Design the retaining washer for a keyed belt pulley on a gearbox shaft. Each robot has two such drives, so 400 a year.

Measured from the pulley's outer hub face: the bore is 22 mm, the smaller hub is 35 mm across, and the shaft ends 1 mm below the face. The shaft has a central M8 thread, 19 mm deep. An M8 cap screw with a 13 mm head pulls the washer against the hub and is tightened to about 17 kN. A guard stands 28 mm outside the hub face and must clear the screw head.

The key carries the torque. The washer only keeps the pulley from creeping off while the drive reverses all day, so it must not yield and let the screw go slack.

The screw head presses on a ring about 11 mm across, while the hub supports the washer only outside its 22 mm bore. The washer therefore works as a small bridge, and that sets its thickness.

At 28 mm outside diameter it rests on a mean circle of 25 mm. Across a diameter the moment is 17,000 × (12.5 − 5.5) / π = 38 N m. With a 9 mm hole, 8 mm of thickness gives (28 − 9) × 8² / 6 = 203 mm³ and 187 MPa, below the 235 MPa of plain S235. At 5 mm it would be near 500 MPa and would dish.

Washer and head together stand 16 mm out, clear of the guard. An M8 x 25 screw reaches 16 mm into the shaft.

A plain disc with a plain hole needs no turning: it is laser-cut from plate and blackened.

The part in build123d (millimetres):

```python
"""Pulley washer."""

from collections import namedtuple
from build123d import *

UP, DOWN = Rot(0, 0, 0), Rot(180, 0, 0)
CLEAR = {3: 3.4, 4: 4.5, 5: 5.5, 6: 6.6, 8: 9, 16: 17.5}
Gearbox = namedtuple("Gearbox", "size length pilot circle screw shaft key thread tap radial grams")  # radial: newtons that the output bearings carry at mid-shaft
GEAR_90 = Gearbox(90, 100, 68, 80, 6, 22, 6, 8, 19, 4200, 3500)
WASHER_D = 28
PULLEY_WASHER_T = 8
CUT = Mode.SUBTRACT
STANDING, HANGING = (Align.CENTER, Align.CENTER, Align.MIN), (Align.CENTER, Align.CENTER, Align.MAX)


def disc(diameter, zs, mode=Mode.ADD, place=UP):
    with Locations(place * Pos(0, 0, min(zs))):
        Cylinder(diameter / 2, abs(zs[1] - zs[0]), align=STANDING, mode=mode)


def drill(pattern, diameter, depth):
    with Locations(*pattern):
        Cylinder(diameter / 2, depth, align=HANGING, mode=CUT)


with BuildPart() as washer:
    disc(WASHER_D, (0, PULLEY_WASHER_T))
    drill([DOWN], CLEAR[GEAR_90.thread], PULLEY_WASHER_T)

result = washer.part
```
